Cables rise through the turning axis of a robot's base, and the stretch above is twisted by 170° each way. This part is the lower half of the clamp that holds them still at the bottom. Heights are from the plane of the cables' centres.
- The upper half is a ring, Ø126 outside and Ø68 inside, that meets this part at height 0. Above it are four M4 threads on Ø112, the first at 22.5°.
- The floor of the cable well lies at −7.5.
- A 10 mm trunk at x = 4 and an 8 mm trunk at x = −5 come in along y from +y, touching each other. Both are loose cores in a braid, without a jacket.
- Six 4 mm lines come in, three side by side from 45° and three from 135°, 5 mm apart.
- All turn upward inside the Ø68 and must not rub on the floor.
- Splash water can reach it and has to run off.
- 300 a year.

Eight cable ways in three directions, each flared, would make a fiddly milling job, and 300 a year won't carry a mould. I print it in PA12 powder and tumble it smooth.

The jaw is 7 mm high, which leaves 0.5 mm over the well's floor. Each way is half of a round hole 0.3 mm smaller than its cable, so closing the halves nips it. The trunks' loose cores would shift under so small a nip, so each trunk is first bound tight with tape where the jaws grip it, up to its 10 or 8 mm. The ways open slightly toward the middle, where the cables bend upward. The trunks touch, so no wall can stand between them; their two ways are open to each other instead.

Inside the Ø68 I keep a 1.5 mm tray under the bends, with an 8 mm drain hole. The four screws come from below, and their heads sit in countersinks because there is no room for them under the jaw.

CAD program (CadQuery, mm):

```python
"""Lower cable jaw. Its tray keeps the bends off the well's floor, and drains. The brief's height 0 is z = 11.5 here."""

import cadquery as cq

CLEARANCE = 4.5
COUNTERSINK = 2.24 * 4  # ISO 10642

LINE_D = 4
POWER_TRUNK_D, SIGNAL_TRUNK_D = 10, 8
WELL_Z = 11.5  # plane of the cables' centres, where the halves meet; the well's floor is at 4
JAW_D = 126
JAW_BORE = 68
JAW_Z0 = 4.5
JAW_TRAY_T = 1.5
JAW_NIP = 0.3
JAW_SCREW_PCD = 112
POWER_X, SIGNAL_LANE_X, THIN_ANGLES, THIN_PITCH = 4, -5, (135, 45), 5
JAW_WAYS = [(POWER_TRUNK_D, 90, -POWER_X), (SIGNAL_TRUNK_D, 90, -SIGNAL_LANE_X), *[(LINE_D, angle, k * THIN_PITCH) for angle in THIN_ANGLES for k in (-1, 0, 1)]]  # diameter, direction, how far aside
JAW_GAP = 5  # the two trunks touch, so their ways are open to each other over this height


def cable_jaw(z0, z1):
    """A ring with half of each cable's way. The ways are bell-mouthed toward the middle, where the cables rise."""
    body = (
        cq.Workplane("XY", origin=(0, 0, z0))
        .circle(JAW_D / 2)
        .extrude(z1 - z0)
        .faces(">Z")
        .workplane(origin=(0, 0, z1))
        .circle(JAW_BORE / 2)
        .cutBlind(-(z1 - max(z0, JAW_Z0 + JAW_TRAY_T)))
    )
    for d, angle, aside in JAW_WAYS:
        r = (d - JAW_NIP) / 2
        way = (
            cq.Workplane("XY", origin=(0, aside, WELL_Z))
            .polyline([
                (JAW_BORE / 2 - 2, 0),
                (JAW_BORE / 2 - 2, r + 0.6),
                (JAW_BORE / 2 + 3, r),
                (JAW_D / 2, r),
                (JAW_D / 2, 0),
            ])
            .close()
            .revolve(360, (0, 0), (1, 0))
            .rotate((0, 0, 0), (0, 0, 1), angle)
        )
        body = body.cut(way)
    gap = cq.Workplane("XY", origin=(SIGNAL_LANE_X, 0, WELL_Z)).box(
        POWER_X - SIGNAL_LANE_X, JAW_D / 2, JAW_GAP, centered=(False, False, True)
    )
    body = body.cut(gap)
    # seen from below, so y is reversed
    return (
        body.faces("<Z")
        .workplane(origin=(0, 0, z0))
        .polarArray(JAW_SCREW_PCD / 2, -22.5, 360, 4)
        .cskHole(CLEARANCE, COUNTERSINK, 90)
    )


jaw = (
    cable_jaw(JAW_Z0, WELL_Z)
    .faces("<Z")
    .workplane(origin=(0, -26, JAW_Z0))
    .hole(8, JAW_TRAY_T)
)

result = jaw
```
